A car-charging connector needs an earth contact that meets the car's 6 mm pin before any other contact does. Depths are from the connector's rim.

- A bought crown spring, 7 mm across and 12 mm long, grips the pin at its middle. The power contacts' springs grip 15.5 mm deep. Every contact and every spring may shift 0.25 mm lengthwise.
- The contact sits in a plastic bore, 8.8 mm across at 6.2 mm deep and 9.43 mm at 41.9 mm. From there a lead-in for the O-ring flares to 10.25 mm at 43 mm, where the bore ends. A retainer closes it at 45 mm, with a 5.8 mm hole for the contact's tail, shrouded to 56 mm.
- It must follow a pin slightly off centre.
- No water may pass through or round it. A 7 x 1.5 mm O-ring is available.
- A 2.5 mm² core and a 0.5 mm² lead join it from behind.
- It carries fault current until the house breaker trips.
- 30,000 a year.

Earth has to lead, so its spring sits far forward. The tip is 6.5 mm deep and a 1 mm lip holds the spring in, which puts the spring's middle at 13.5 mm. That is 2 mm ahead of the power contacts' springs, and 1.5 with all end play against it. Which pin first brushes bare metal is to be tested.

The socket is turned from brass bar, ductile enough for its tail to be crimped, and silver plated. The tail has a 2.9 mm hole for both conductors and a 1 mm sight hole to show that the strands are home.

The pin's bore stops 31 mm deep, and 17 mm of solid brass behind it keeps water out. Outside, the O-ring is squeezed by a fifth between its 7 mm groove and the bore.

With at least 0.15 mm of room all round, the socket floats on that ring and follows its pin.

The part in CadQuery (millimetres):

```python
"""Earth socket."""

import cadquery as cq

EARTH = dict(tip=-6.5, lip=1, mouth=6.3, sleeve=8.4, land=9, groove=7, cord=1.5, collar=11, barrel=4.4, core=2.9,
             crown=dict(d=7, length=12))  # earth makes first; its barrel takes the 0.5 mm² lead beside the core
SOCKET_FLOOR, SOCKET_SEAL, SOCKET_SEAT, SOCKET_END = -31, -39, -43, -55
CORE_L, SIGHT_D, SIGHT_Z, END_PLAY, LAND_Z = 7, 1, -49, 0.25, -35
RETAINER_Z = -45


def socket(tip, lip, mouth, sleeve, land, groove, cord, collar, barrel, core, crown):
    """A closed sleeve with a recess for its crown spring, seal groove, collar and crimp barrel. It floats on its O-ring."""
    back = RETAINER_Z + END_PLAY
    seal = (cord + 0.5) / 2
    crown_top = tip - lip
    crown_end = crown_top - crown["length"] - END_PLAY
    body = (
        cq.Workplane("XZ")
        .polyline([
            (0, SOCKET_END + CORE_L), (core / 2, SOCKET_END + CORE_L), (core / 2, SOCKET_END),
            (barrel / 2, SOCKET_END), (barrel / 2, back), (collar / 2, back),
            (collar / 2, SOCKET_SEAT), (land / 2, SOCKET_SEAT),
            (land / 2, SOCKET_SEAL - seal), (groove / 2, SOCKET_SEAL - seal),
            (groove / 2, SOCKET_SEAL + seal), (land / 2, SOCKET_SEAL + seal),
            (land / 2, LAND_Z), (sleeve / 2, LAND_Z + 2), (sleeve / 2, tip),
            (mouth / 2 + 0.45, tip), (mouth / 2, tip - 0.45),
            (mouth / 2, crown_top), (crown["d"] / 2, crown_top),
            (crown["d"] / 2, crown_end), (mouth / 2, crown_end),
            (mouth / 2, SOCKET_FLOOR), (0, SOCKET_FLOOR),
        ])
        .close()
        .revolve(360, (0, 0, 0), (0, 1, 0))
    )
    # shows that the strands are home
    sight = cq.Workplane("YZ", origin=(0, 0, SIGHT_Z)).circle(SIGHT_D / 2).extrude(barrel)
    return body.cut(sight)


result = socket(**EARTH)
```
